- This leg of a camera fork carries the tilt motor and takes all side load.
- Datum: tilt axis; x is distance out from the fork's middle, y is distance back from the axis.
- Motor: 96 mm across, rear face at x = 129, six M3 threads on a 90.5 mm circle, two of them straight above and below the axis. It goes in from the inside with its 78 mm circuit board already on the back. A 110 mm cover closes the board in from x = 134.3.
- Cross beam: its tongue, 32 mm high, spans x = 112 to 128.7 and y = 277 to 287. Two M5 screws at x = 120.5, 8 mm above and below centre; a 4 mm dowel at x = 125.
- A 5 mm cable runs from the beam to the board. It leaves the beam's end at mid-height, between y = 261 and 270.
- The cradle turns out to x = 70.
- Side load: 85 N at the tilt axis.
- Outdoors. 20 a year.

The leg is a ring round the motor on a hollow bar, milled from 6061 plate out of its inner face.

The ring is 112 mm across, with a 96.2 mm bore that takes the motor 17 mm deep. A 5 mm web at the outside carries the six screws. Its 81 mm opening lets the 78 mm board pass, so the motor goes in complete.

The bar is 32 × 22 mm. A channel leaves a 2 mm outer wall and 3 mm sides, and carries the cable; a rebate on the inside takes a thin lid. The 85 N bends the channel's far end, about 250 mm from the axis, with 21 N m. Without the lid its section modulus is about 610 mm³, so the stress is 35 MPa.

Past the channel, a block 21 mm long, grooved for the cable, holds the M5 threads and the pressed dowel. A 5 mm lip covers the beam's end. Near the ring a slot leads the cable through to the outside. The lid stops 10 mm short of the motor, so the slot lies open there on the inside, 10 × 9 mm, and unfilled it lets rain through to the board. So once the cable is in, and before the cover goes on, the slot is filled round it with neutral-cure silicone, from the motor to the lid and through its whole depth. The cover stands 0.3 mm off the ring's outer face, and further off its rounded edge, and left open that gap lets rain in too: once the cover is on, a bead of the same silicone closes it all round. The outer edges are rounded 4 mm.

CAD program (CadQuery, mm):

```python
"""Drive leg."""

import cadquery as cq

FORK_X, LEG_T, FORK_H, BEAM_Y, LAP = 134, 22, 32, (261, 287), (17, 10)
LAP_SCREWS = [(120.5, -8), (120.5, 8)]
LAP_DOWEL = (125, 0)
LEG_EDGE = 4
LEG_WALL = 2
LEG_COVER_SCREWS = [(y, 0) for y in (64, 150, 236)]
MOTOR_R = 48
WEB_T = 5
MOTOR_BOLT_R = 45.25
DOWEL_FITS = (3.98, 4.02)

inner = FORK_X - LEG_T


def side_plane(x):
    return cq.Workplane("YZ", origin=(x, 0, 0))


def rect(y0, y1, z0, z1, a, b):
    """A block between two corners (y, z), from x = a to b."""
    return side_plane(a).center((y0 + y1) / 2, (z0 + z1) / 2).rect(y1 - y0, z1 - z0).extrude(b - a)


def slot(y0, y1, z, width, a, b):
    """A slot between end centres y0 and y1, from x = a to b."""
    return side_plane(a).center((y0 + y1) / 2, z).slot2D(y1 - y0 + width, width).extrude(b - a)


def fork_leg(body):
    """The left leg's body, from the beam to the tilt axis, with its channel and the rebate for its cover."""
    return (
        body.faces(">X").edges().fillet(LEG_EDGE)
        .cut(rect(BEAM_Y[1] - LAP[1], 300, -20, 20, inner, inner + LAP[0]))
        .cut(rect(58, BEAM_Y[0] - 3, -14, 14, inner, inner + 1.5).edges("|X").fillet(4.5))
        .cut(rect(70, BEAM_Y[0] - 5, -13, 13, inner, FORK_X - LEG_WALL).edges("|X").fillet(5.5))
        .cut(slot(BEAM_Y[0] - 12, BEAM_Y[0] + 5, 0, 8.5, inner, inner + 10))
        .cut(
            cq.Workplane("XZ", origin=(0, BEAM_Y[1], 0))
            .pushPoints(LAP_SCREWS).circle(5 / 2).extrude(BEAM_Y[1] - BEAM_Y[0] - 1)
        )
        .cut(
            cq.Workplane("XZ", origin=(0, BEAM_Y[1] - LAP[1], 0))
            .pushPoints([LAP_DOWEL]).circle(DOWEL_FITS[0] / 2).extrude(6.5)
        )
        .union(
            side_plane(inner + 1.5)
            .pushPoints(LEG_COVER_SCREWS[1:]).circle(7 / 2).extrude(LEG_T - LEG_WALL - 1.5)
        )
        .cut(side_plane(inner).pushPoints(LEG_COVER_SCREWS).circle(3 / 2).extrude(11))
    )


h, r = FORK_H / 2, 56
side = (
    rect(0, BEAM_Y[1], -h, h, inner, FORK_X)
    .edges("|X and >Y").fillet(8)
    .union(side_plane(inner).circle(r).extrude(LEG_T))
    .edges("|X").filter(lambda e: 50 < e.Center().y < 55).fillet(20)
)

result = (
    fork_leg(side)
    .cut(side_plane(inner).circle(MOTOR_R + 0.1).extrude(LEG_T - WEB_T))
    .cut(side_plane(inner).circle(81 / 2).extrude(LEG_T))
    .cut(
        side_plane(FORK_X - WEB_T)
        .polarArray(MOTOR_BOLT_R, 30, 360, 6).circle(3.4 / 2).extrude(WEB_T)
    )
    # The cable's slot: silicone fills it round the cable, from the motor to the lid
    .cut(slot(40, 80, 7.5, 9, inner, FORK_X - LEG_WALL))
    .cut(slot(36, 49, 7.5, 9, inner, FORK_X))
)
```
